- The rear shell of a toy robot's left forearm, which looks like bulky armour. A front shell closes it on the plane through the wrist axis.
- Heights count up from the forearm's lower end.
- **Wrist:** a 10 mm journal turns ±90°. Its 15 mm flange lies at 2.25 to 4.2 mm. Above that an 8 mm neck rises to 8.2 mm. A stop lug on the flange, 6 mm wide, reaches 10.5 mm out and points forward at rest. A rubber ring, 8 mm inside and 2 mm thick, lies on the flange and must brake it.
- **Elbow, fixed:** the upper arm enters from above. Its tongue, 22 mm wide, has its rear face 2.7 mm ahead of the joint plane, with screw holes at 37 mm height, 6.5 mm to each side.
- A third screw is at 18 mm height on the centre line, where the front shell's boss ends 2 mm ahead of the plane. All are 2.6 mm screws driven from behind.
- Worst loads: 70 N pull on the hand, 0.34 N m at the wrist.
- Needed: 60,000 a year.

This shell traps the wrist and clamps the elbow, so most of its shape is inside. It is injection moulded ABS with 2 mm walls, 61 mm tall and about 52 mm wide over its fin, and everything draws straight backward.

At the wrist, the floor's 10.3 mm opening holds back the 15 mm flange. A shelf 1.6 mm above the flange squeezes the rubber ring. Its edge is bevelled, so the ring rides up as the shells close.

Two ribs, 8 to 10 mm off the axis, stop the lug at ±90°. There 340 N mm / 9 mm = 38 N bears on about 2.9 mm², or 13 MPa.

The two elbow screw tubes end flat on the tongue and press it against the front shell's bosses. The third tube slips 1.2 mm over its boss. Four rim pins line up the shells. A raised cuff, a band and a fin on the outside give the armoured look.

The part in CadQuery (millimetres):

```python
"""Left forearm back."""

import math
import cadquery as cq


class Skin:
    """A sculpted body: rows (z, x0, x1, y0, y1, fullness) and points (z, y) of the line along which its halves part."""

    def __init__(self, rows, parting=((0, 0), (1, 0))):
        self.rows = rows
        self.parting = parting


def oblong(u0, u1, v0, v1):
    return ((u0, v0), (u1, v0), (u1, v1), (u0, v1))


FRONT = -1
BACK = 1
WALL, RIB, PLAY = 2, 1.4, 0.15
TAPER = 2 * math.tan(math.radians(0.6))  # growth of a boss's diameter along its length
BOSS_D = 5.2
CLEAR_D = 2.9
WELL_D = 8.4
WELL_BORE = 5.4
WELL_FLOOR = 1.8
RIM_BOSS_D, RIM_PIN_D, RIM_PIN_L, RIM_INSET = 4.4, 2, 2.6, 3.3  # pins and sockets that register the shell halves
WRIST_AT, ELBOW_BEND, ELBOW_TURN = (6, -29, -105), 19, 9
BICEP = Skin(((-60, 0, 27, -28, 0, 2.2), (-49, 0, 31, -27, 4, (2.2, 2.3)), (-37, -1, 35, -26, 10, (2.2, 2.7)), (-26, -8, 27, -22, 15, (2.2, 2.4)), (-12, -11, 13, -13, 13, 2.2)),
             ((-60, -15), (-24, 0), (0, 0)))
FOREARM_PIN_Z = (12, 46)
TONGUE_Y = (-5.7, -2.7)
ELBOW_SCREWS = ((-6.5, 37), (6.5, 37))
FOREARM = Skin(((0, -18, 18, -17, 16, 2.6), (8, -18, 18, -17, 16, 2.6), (25, -22, 22, -21, 20, 2.7), (44, -26, 26, -26, 24, 2.8), (55, -23, 23, -22, 21, 2.6), (61, -20, 20, -19, 19, 2.4)))
CUFF, ELBOW_BAND = oblong(-30, 30, 1, 7), oblong(-30, 30, 55.5, 60)
ELBOW_FIN = ((20.5, 46), (28, 44), (28, 57.5), (18, 57.5))
FOREARM_SCREW = (0, 18)
WRIST_D = 10
WRIST_FLANGE_Z = (2.25, 4.2)
WRIST_LUG = (3, 10.5)
WRIST_RING = (8, 2)
WRIST_RING_GAP = 0.78 * WRIST_RING[1]
WRIST = cq.Location(WRIST_AT) * cq.Location((0, 0, 0), (0, 1, 0), ELBOW_TURN) * cq.Location((0, 0, 0), (1, 0, 0), -ELBOW_BEND)


def mix(a, b, t):
    return tuple(p + (q - p) * t for p, q in zip(a, b))


def spot(axis, u, v, w):
    """The point (u, v) of a sketch across the axis, w along it."""
    return cq.Vector(*{"Y": (u, w, v), "Z": (u, v, w)}[axis])


def contour(outline, y, inset):
    """The corners (x, z) of an outline at y, moved inward by inset."""
    points = [cq.Vector(*p) for p in outline]
    sense = math.copysign(1, sum(a.cross(b).z for a, b in zip(points, points[1:] + points[:1])))
    corners = []
    for k, p in enumerate(points):
        come, go = (p - points[k - 1]).normalized(), (points[(k + 1) % len(points)] - p).normalized()
        inward = cq.Vector(0, 0, sense).cross(come + go) * (1 / (1 + come.dot(go)))
        p = p + inward * inset
        corners.append(spot("Y", p.x, p.y, y))
    return corners


def prism(outline, start, end, draft, true_at):
    """The outline extruded along Y from start to end, narrowing by the draft."""
    slope = math.tan(math.radians(draft))
    low, high = (contour(outline, y, slope * (y - true_at)) for y in (start, end))
    flanks = [[low[k - 1], low[k], high[k], high[k - 1]] for k in range(len(low))]
    faces = [cq.Face.makeFromWires(cq.Wire.makePolygon(points, close=True)) for points in (low, high, *flanks)]
    return cq.Solid.makeSolid(cq.Shell.makeShell(faces))


def turned(axis, at, *stations):
    """A solid of revolution through stations (place, diameter)."""
    stations = [(stations[0][0], 0), *stations, (stations[-1][0], 0)]
    profile = cq.Wire.makePolygon([spot(axis, at[0] + 0.4 * d, at[1] + 0.3 * d, w) for w, d in stations], close=True)
    return cq.Solid.revolve(profile, [], 360, spot(axis, *at, 0), spot(axis, *at, 1))


def post(at, tip, root, d):
    """A round boss, d at its tip, with draft."""
    return turned("Y", at, (tip, d), (root, d + TAPER * abs(root - tip)))


def bore(start, end, d):
    return turned("Z", (0, 0), (start, d), (end, d))


def spaced(points, count, span=5):
    run = [0]
    for a, b in zip(points, points[1:]):
        run.append(run[-1] + math.dist(a[:span], b[:span]))
    spread, i = [points[0]], 0
    for k in range(1, count):
        s = run[-1] * k / count
        while run[i + 1] <= s:
            i += 1
        spread.append(mix(points[i], points[i + 1], (s - run[i]) / (run[i + 1] - run[i])))
    return [*spread, points[-1]]


def faired(rows, wall=0):
    """The rows as smooth curves, a wall further in."""
    rows = [(*r[:5], *(r[5] if isinstance(r[5], tuple) else (r[5], r[5]))) for r in rows]
    for _ in range(4):
        rows = [rows[0], *(mix(a, b, t) for a, b in zip(rows, rows[1:]) for t in (0.25, 0.75)), rows[-1]]
    rows = spaced(rows, 600)
    if not wall:
        return rows
    low, high, moved = rows[0][0], rows[-1][0], []
    first, last = low + wall, high - wall
    inner, outer = (max, min) if wall > 0 else (min, max)
    for r in rows[::3]:
        z = first + (r[0] - low) * (last - first) / (high - low)
        near = [(q, math.copysign(math.sqrt(max(wall**2 - (q[0] - z) ** 2, 0)), wall)) for q in rows if abs(q[0] - z) <= abs(wall) + 1e-6]
        r = (z, *((inner if i % 2 else outer)(q[i] + (w if i % 2 else -w) for q, w in near) for i in range(1, 5)), *r[5:])
        if min(r[2] - r[1], r[4] - r[3]) > 3:
            moved.append(r)
    return moved


def parted(skin, z):
    line = skin.parting
    k = min(max(sum(p[0] <= z for p in line), 1), len(line) - 1)
    return mix(line[k - 1], line[k], (z - line[k - 1][0]) / (line[k][0] - line[k - 1][0]))[1]


def half(skin, side, wall=0):
    """One half of a skin, or of the room a wall inside it, lofted with draft; it reaches 1 past the parting."""
    rows = spaced(faired(skin.rows, wall), max(40, 5 * len(skin.rows)))
    sections = []
    for k, r in enumerate(rows):
        before, after = rows[max(k - 3, 0)], rows[min(k + 3, len(rows) - 1)]
        steep = min(math.hypot(1, max(abs(after[i] - before[i]) for i in (1, 2)) / (after[0] - before[0])), 3)
        mid = parted(skin, r[0]) - side
        centre, width, high = (r[1] + r[2]) / 2, (r[2] - r[1]) / 2, r[3 + (side > 0)] - mid
        lean = min(math.tan(math.radians(1.5)) * steep * abs(high), 0.5 * width)
        tilt = math.tan(math.radians(1)) * abs(high) * (1 - 2 * (r[0] - rows[0][0]) / (rows[-1][0] - rows[0][0]))
        fine = []
        for i in range(241):
            power, cos = 2 / r[5 + (i < 120)], math.cos(i * math.pi / 240) * (i != 120)
            rise = math.sin(i * math.pi / 240) ** power if 0 < i < 240 else 0
            fine.append((centre + (width - lean * rise) * math.copysign(abs(cos) ** power, cos), mid + high * rise, r[0] + tilt * rise))
        sections.append([cq.Vector(*p) for p in spaced(fine, 36, 3)])
    face = cq.Face.makeSplineApprox(sections, 0.02, minDeg=3, maxDeg=3)
    edges = sorted(face.Edges(), key=lambda e: e.positionAt(0.5).z)
    caps = [cq.Face.makeFromWires(cq.Wire.assembleEdges([e, cq.Edge.makeLine(e.endPoint(), e.startPoint())])) for e in (edges[0], edges[-1])]
    rims = [e.trim(0, 1) for e in edges[1:3]]
    return cq.Solid.makeSolid(cq.Shell.makeShell([face, cq.Face.makeRuledSurface(*rims), *caps]))


def depth(skin, side, u, z):
    """Where the skin lies along Y, over the point (u, z)."""
    r, mid = min(faired(skin.rows), key=lambda r: abs(r[0] - z)), parted(skin, z)
    t = (2 * u - r[1] - r[2]) / (r[2] - r[1])
    n = r[5 + (t > 0)]
    return mid + (r[3 + (side > 0)] - mid) * (1 - abs(t) ** n) ** (1 / n) if abs(t) < 1 and abs(r[0] - z) < 0.5 else mid


def beyond(shift=0):
    """All that lies past the forearm's parting, seen from the back half."""
    return cq.Workplane("XY", origin=(-200, -250, -150)).box(400, 250 + shift, 361, centered=False)


def over(outline, draft):
    """A prism that passes through the forearm's back at the outline."""
    places = [depth(FOREARM, BACK, *p) for p in outline]
    top = max(depth(FOREARM, BACK, *mix(p, q, 0.5)) for p in outline for q in outline)
    return prism(outline, min(places) - 9, top + 7, draft, sum(places) / len(places))


def relief(outline, height):
    """A panel that stands equally high above the skin."""
    return cq.Workplane(obj=half(FOREARM, BACK, -height)).intersect(cq.Workplane(obj=over(outline, 1.2)).cut(beyond()))


def joint(skin, side, at, length=13):
    """Where a boss that stands in this half meets the other half's screw well."""
    return round(depth(skin, side, *at)) - side * length


def well(at, tip, socket):
    """The tube in which a screw is sunk; its socket slips over the other half's boss."""
    return post(at, tip - socket, tip + 80, WELL_D)


def well_hole(at, tip, socket):
    floor, mouth = tip + WELL_FLOOR, BOSS_D + 2 * PLAY
    return turned("Y", at, (tip - (socket + 0.5), mouth + 0.1 + TAPER * socket), (tip, mouth), (tip, CLEAR_D), (floor, CLEAR_D), (floor, WELL_BORE), (floor + 80, WELL_BORE + TAPER * 80))


def rib(outline, tip, root):
    """A rib that is true to its outline at its tip."""
    return prism(outline, tip, root, -0.6, tip)


def rim_spots(skin, *heights):
    """Two points at each height that lie just inside the skin's wall, on the parting."""
    inset = faired(skin.rows, RIM_INSET)
    rows = [min(inset, key=lambda r: abs(r[0] - z)) for z in heights]
    return [(round(r[1 + k], 1), z) for r, z in zip(rows, heights) for k in (0, 1)]


# What lies behind the middle of the wall: bosses and ribs are trimmed to it.
within = cq.Workplane(obj=half(FOREARM, BACK, 0.6 * WALL)).union(beyond(0.4))


def trimmed(feature):
    """A boss or rib, cut off in the middle of the shell's wall."""
    return cq.Workplane(obj=feature).intersect(within)


# Shell
piece = (
    cq.Workplane(obj=half(FOREARM, BACK))
    .cut(beyond())
    .union(relief(CUFF, 1))
    .union(relief(ELBOW_BAND, 0.6))
    .union(relief(ELBOW_FIN, 1.6))
    .cut(half(FOREARM, BACK, WALL))
)

shelf = WRIST_FLANGE_Z[1] + WRIST_RING_GAP
piece = piece.union(trimmed(rib(oblong(-7.5, 7.5, shelf + 0.05, shelf + RIB), 0, 20)))  # presses the wrist's friction ring

# Openings for the wrist and the upper arm
piece = piece.cut(bore(-2, 3, WRIST_D + 2 * PLAY))
top = cq.Workplane("XY", origin=(0, 0, 58)).box(60, 60, 5, centered=(True, True, False))
for side in (FRONT, BACK):
    piece = piece.cut(cq.Workplane(obj=half(BICEP, side, -0.2).moved(WRIST.inverse)).intersect(top))
ring_bore = WRIST_RING[0] + 3 * PLAY
piece = piece.cut(bore(4, 9, ring_bore))

# Bevels on the shelf's bore and front edge, up which the friction ring rides as the halves close
z = shelf + 0.05
piece = piece.cut(turned("Z", (0, 0), (z + 0.45, ring_bore - 0.1), (z - 0.1, ring_bore + 1)))
ramp = ((-0.5, z + 0.6), (2.5, z - 0.05), (-0.5, z - 0.05))
piece = piece.cut(cq.Workplane("YZ").polyline(ramp).close().extrude(8, both=True))

# Pins that register the half shells
rim_tip, pin_end = 0.6, -RIM_PIN_L - 0.6
pin_spots = rim_spots(FOREARM, *FOREARM_PIN_Z)
for at in pin_spots:
    piece = piece.union(trimmed(post(at, rim_tip, rim_tip + 30, RIM_BOSS_D - 0.8)))
for at in pin_spots:
    piece = piece.union(turned("Y", at, (rim_tip + 0.6, RIM_PIN_D + 0.05), (pin_end + 0.4, RIM_PIN_D - 0.04), (pin_end, RIM_PIN_D - 0.6)))

# Each screw's place, where its well ends, and the depth of the well's socket; at the elbow the upper arm's tongue lies between the two halves.
joints = [(FOREARM_SCREW, joint(FOREARM, FRONT, FOREARM_SCREW, 17), 1.2), *((at, TONGUE_Y[1], 0) for at in ELBOW_SCREWS)]
for j in joints:
    piece = piece.union(trimmed(well(*j)))
for s in (-1, 1):
    piece = piece.union(trimmed(rib(oblong(s * 8, s * 10, 1, WRIST_FLANGE_Z[1]), WRIST_LUG[0] + 0.05, 20)))  # wrist stops
for j in joints:
    piece = piece.cut(well_hole(*j))

result = piece
```
